- Joins a linear carriage to the crossbeam of a microplate reader's stage, and takes the drive belt's pull.
- Datum: centre of the carriage's top face; travel is fore and aft. Sizes in mm.
- Carriage: 27 wide, with a steel body 32.4 long and four M3 threads, 3.5 deep, on a 20 square.
- Beam: underside 31 up, 6 thick, with clearance holes on the same square.
- Belt: 6 wide, on edge, its middle 5 below the datum and its run 27.25 to the left. A bought clamp plate presses it from the left, with two M3 screws 7 apart, 5.8 above the belt's middle.
- Home sensor: on a face 13.5 to the right, with two M3 screws 24 apart, one above the other, centred 14.5 up.
- The base plate lies 13 below the datum.
- Loads: belt pull up to 0.26 N m / 0.0064 m = 41 N; about 13 N of weight.
- Number needed: 800 a year.

Three faces have to sit true to one carriage: the beam's, the belt's and the sensor's. A single milled block holds them without joints that could creep while the stage shakes.

Its top is 31 mm above the carriage. Four 3.4 mm holes run right through, so long screws clamp beam, saddle and carriage together in one go.

On the left a wing 8.25 mm thick hangs 9 mm below the carriage's top. That covers the whole belt with 1 mm to spare, and still clears the base plate by 4 mm. Its face lies on the belt's run, so the belt is pulled straight. The wing stands 5.5 mm off the carriage's side.

At 41 N the stresses are negligible, so weight decides the material. In 6061-T6 the block weighs about 100 g; steel would add 0.2 kg to a stage that is shaken.

The length of 29 mm stays within the carriage's steel body and leaves 2.8 mm of metal beyond the screw holes. The clamp's and sensor's M3 threads are blind, 7 mm deep.

The model, in build123d:

```python
"""Saddle. On the Y carriage's top; it carries the beam, and its wing takes the Y belt."""

from build123d import *

PLATE_T = 6
BASE = 107  # top of the base plate
UNDER_BASE = BASE - PLATE_T
RAIL_H = 13
CARRIAGE_HOLES = 20
Y_RAIL_X = -62
CARRIER_Z = 131
CARRIER_T = 7
BEAM_Z = CARRIER_Z + CARRIER_T + RAIL_H
BELT_R = 6.75
BELT_UP = 14
Y_BELT_X = -96
CLAMP_PITCH = 7
CLAMP_UP = 5.8
SENSOR_PITCH = 24
FERRULE = 12
SENSOR_D = 8
PITCH = {2: 0.4, 2.5: 0.45, 3: 0.5, 4: 0.7, 5: 0.8, SENSOR_D: 1, FERRULE: 1}
CLEAR = {2.5: 2.9, 3: 3.4, 4: 4.5, 5: 5.5}
DOWN = (Align.CENTER, Align.CENTER, Align.MAX)
FACING = {"+z": (0, 0, 0), "-z": (180, 0, 0), "+x": (0, 90, 0), "-x": (0, -90, 0), "+y": (-90, 0, 0), "-y": (90, 0, 0)}
CUT = Mode.SUBTRACT


def facing(way, level, points, frame=Location()):
    """Places on the face that looks that way at that level; points are its other two coordinates."""
    k = "xyz".index(way[1])
    return [frame * Location((*p[:k], level, *p[k:]), FACING[way]) for p in points]


def square(pitch, x=0, y=0):
    return [(x + a * pitch / 2, y + b * pitch / 2) for a in (-1, 1) for b in (-1, 1)]


def pair(pitch, x=0, y=0):
    return [(x - pitch / 2, y), (x + pitch / 2, y)]


def holes(places, d, depth):
    with Locations(*places):
        Cylinder(d / 2, depth, align=DOWN, mode=CUT)


def tapped(places, d, depth):
    """Blind thread, with the tap drill running on beyond it."""
    holes(places, d, depth)
    holes(places, d - PITCH[d], depth + 2 * PITCH[d])


wing, top = Y_BELT_X + BELT_R - Y_RAIL_X, BEAM_Z - BASE - RAIL_H
belt, sensor = UNDER_BASE + BELT_UP - BASE - RAIL_H, CARRIER_Z + CARRIER_T / 2 - BASE - RAIL_H
with BuildPart() as saddle:
    with BuildSketch(Plane.XZ):
        Polygon((wing, belt - 4), (-19, belt - 4), (-19, 0), (13.5, 0), (13.5, top), (wing, top), align=None)
    extrude(amount=14.5, both=True)
    holes(facing("+z", top, square(CARRIAGE_HOLES)), CLEAR[3], top)
    tapped(facing("-x", wing, pair(CLAMP_PITCH, 0, belt + CLAMP_UP)), 3, 7)
    tapped(facing("+x", 13.5, [(0, sensor + s * SENSOR_PITCH / 2) for s in (-1, 1)]), 3, 7)

result = saddle.part
```
